The tube is the part of a single-port surgical robot that goes through the patient's incision. It carries four instrument channels, eight thin guide tubes for cables and a central rod to a cap at its front end.

- It must pass an access device of 28 mm.
- The channels together need a clear circle of 23.4 mm.
- The rear 42 mm sits in a housing whose socket will be bored to suit. At least 180 mm must stand free in front of it.
- The cap's plug will also be turned to suit, and fills the front 8 mm inside.
- Behind the plug, a 12 mm length is filled with liquid silicone once all channels are in place. It must fill completely, as it holds back the abdomen's gas. This takes 4 ml, with the gaps around the channels in the plug.
- Load: 50 N sideways at the front end, with no visible bending.
- It touches tissue and is sterilised. 25 a year.

Drawn stainless tube of 25 mm outside and 0.5 mm wall answers both diameters: it passes the access device with 3 mm to spare, and its 24 mm bore clears the channels. Being a stock form, it only needs cutting, drilling, deburring inside and out, and passivating.

I cut it 248 mm long. With 42 mm in the housing, 206 mm stands free. At the socket's mouth, 50 N × 206 mm on a section modulus of 231 mm³ gives 45 N/mm², and the end moves about 0.3 mm. The thin wall is therefore stiff enough, and a thicker one would take room from the channels.

The silicone cannot be poured from an end that is already full of channels. Two 2 mm holes lie opposite each other, 14 mm from the front end, in the middle of the length to be filled. It is injected through one until it shows at the other, which shows that it has crossed the tube, but not that the length is full. With the front end down, so that the plug is its floor, it runs out when only 5 of the 12 mm are filled, and the open holes would let gas in behind it. So the second hole is then taped, the injection goes on until all 4 ml are in, and the first hole is taped too until the silicone has set.

The model, in CadQuery:

```python
"""Insertion tube, along x: its rear end is at 292 and its front end at 540.
The cap's face stands 2 mm further on, and CAP_LEN counts back from there."""

import cadquery as cq

TUBE_X = (292, 540)
TUBE_D = 25
TUBE_WALL = 0.5
POTTING = 12
FILL_D = 2
CAP_LEN = 10

CAP_X = TUBE_X[1] + 2

tube = (
    cq.Workplane("YZ", origin=(TUBE_X[0], 0, 0))
    .circle(TUBE_D / 2)
    .circle(TUBE_D / 2 - TUBE_WALL)
    .extrude(TUBE_X[1] - TUBE_X[0])
)

# the silicone is injected by one hole; the other is taped when it shows there
fill_holes = (
    cq.Workplane(cq.Plane(origin=(CAP_X - CAP_LEN - POTTING / 2, 0, 0), xDir=(1, 0, 0), normal=(0, 1, 1)))
    .circle(FILL_D / 2)
    .extrude(TUBE_D, both=True)
)

result = tube.cut(fill_holes)
```
